At a robot's shoulder a toothed pulley stands still while the arm swings round it, 50° one way and 90° the other. Its upper end is open. We want one piece there that keeps the belt from climbing off and shows a slot sensor on the arm where home is.

Datum: the pulley's axis and upper face. The belt's back runs at radius 34.7. The face has three M3 threads at radius 25, at 60°, 180° and 300° from the home direction. A clamp ring 38 mm in diameter rises through the middle and must stay reachable. The sensor's slot spans heights −2 to +3 and opens inward; it begins at radius 33.6 and ends at 41.6. The disc lies in a pocket of the arm, whose wall swings round it at radius 39.5. The belt pushes only lightly. 400 a year, two per robot.

Both jobs lie in one plane, so a flat disc does them. It is laser-cut from 1.52 mm 6061-T6, then tumbled and anodised, with no machining.

Its rim is at radius 35, just outside the belt's back, so the whole belt is covered. Over 30° about the home direction a lobe goes out to 38.5. It stands 3.5 mm proud of the rim and stops 3.1 short of the slot's end. The pocket's wall passes it with 1 mm to spare, so it can't grow much. The beam of the sensor we buy must fall between those two radii, which is to be checked on a sample. In height the sheet has 2 mm below it in the slot and 1.5 above.

The 39 mm hole clears the clamp ring by 0.5 all round, so the ring can be tightened with the disc in place. Three 3.4 mm holes take the screws.

The model, in CadQuery:

```python
"""Home disc."""

import math
import cadquery as cq

CLEARANCE = {2: 2.4, 2.5: 2.9, 3: 3.4, 4: 4.5, 5: 5.5, 6: 6.6}  # ISO 273 medium
SHEET = 1.52


def polar(r, angle, centre=(0, 0)):
    return centre[0] + r * math.cos(math.radians(angle)), centre[1] + r * math.sin(math.radians(angle))


def ring(r, count, start=0, centre=(0, 0)):
    return [polar(r, start + 360 * k / count, centre) for k in range(count)]


PRESSURE_D = 38
DISC_R, LOBE_R, DISC_SCREWS = 35, 38.5, ring(25, 3, 60)

lobe = (
    cq.Workplane("XY")
    .lineTo(*polar(LOBE_R, -15))
    .threePointArc((LOBE_R, 0), polar(LOBE_R, 15))
    .close()
    .extrude(SHEET)
)

disc = (
    cq.Workplane("XY")
    .circle(DISC_R)
    .extrude(SHEET)
    .union(lobe)
    .faces(">Z")
    .workplane(origin=(0, 0, SHEET))
    .hole(PRESSURE_D + 1)
    .pushPoints(DISC_SCREWS)
    .hole(CLEARANCE[3])
)

result = disc
```
